Each jaw of a bag gripper has a row of seven round tines, 90 mm apart, that hang from a steel bar and reach under the bag. A soft bag bulges out between them. Something must hold its flank.

- The bar is 580 mm long and 20 high. Its outer face lies 13 mm outside the tines and can be drilled and tapped, except where the tines pass through, at the middle and every 90 mm from it.
- The bag's flank begins about 45 mm below the bar's centre line, and its centre is 118 mm below.
- When a bag is picked, the rollers under it come to 175 mm below that line.
- In an emergency stop the bag pushes outward with 500 N; the part may give 3 mm.
- It must be replaceable on site, since dusty bags wear it.

The gripper has two jaws, so 80 are needed a year.

A flat sheet behind the tines is enough, and a flat sheet is also the cheapest thing to replace. I cut it by laser from 3 mm S235, 580 mm long like the bar and 150 high, with 10 mm corner radii so that it doesn't tear a bag.

It starts at the bar's upper edge and ends 140 mm below the centre line. That covers the upper part of the flank and stays 35 mm above the rollers.

The bag pushes the sheet away from the bar, so the screws hold it and the bar's lower edge doesn't. If the tines took nothing, 500 N would act 118 mm below the screws. Across the four holes a 2 mm sheet would see 500 x 118 / 369 mm³ = 160 MPa, and it would bend by at least 3.4 mm at the height of the load.

That is 0.4 mm more than the part may give, so the sheet is 3 mm thick. It sees 500 x 118 / 830 mm³ = 71 MPa and bends by about 1 mm, which leaves 2 mm for what it bows between the screws.

Four 6.6 mm holes for M6 screws sit 45 and 225 mm either side of the middle. Those spots are halfway between tines, where the bar is solid.

CAD program (CadQuery, mm):

```python
"""Jaw side plate."""

import cadquery as cq

CLEAR = {3: 3.4, 5: 5.5, 6: 6.6, 8: 9, 10: 11, 12: 13.5, 16: 17.5, 20: 22}  # ISO 273 medium
SIDE_PLATE_T = 3  # a sheet of 2 would give more than the 3 allowed
BAR = (40, 580, 20)
SIDE_PLATE_SCREWS = (-225, -45, 45, 225)

result = (
    cq.Workplane("YZ")
    .center(0, BAR[2] / 2 - 75)
    .rect(BAR[1], 150)
    .extrude(SIDE_PLATE_T)
    .edges("|X")
    .fillet(10)
    .cut(
        cq.Workplane("YZ")
        .pushPoints([(y, 0) for y in SIDE_PLATE_SCREWS])
        .circle(CLEAR[6] / 2)
        .extrude(SIDE_PLATE_T)
    )
)
```
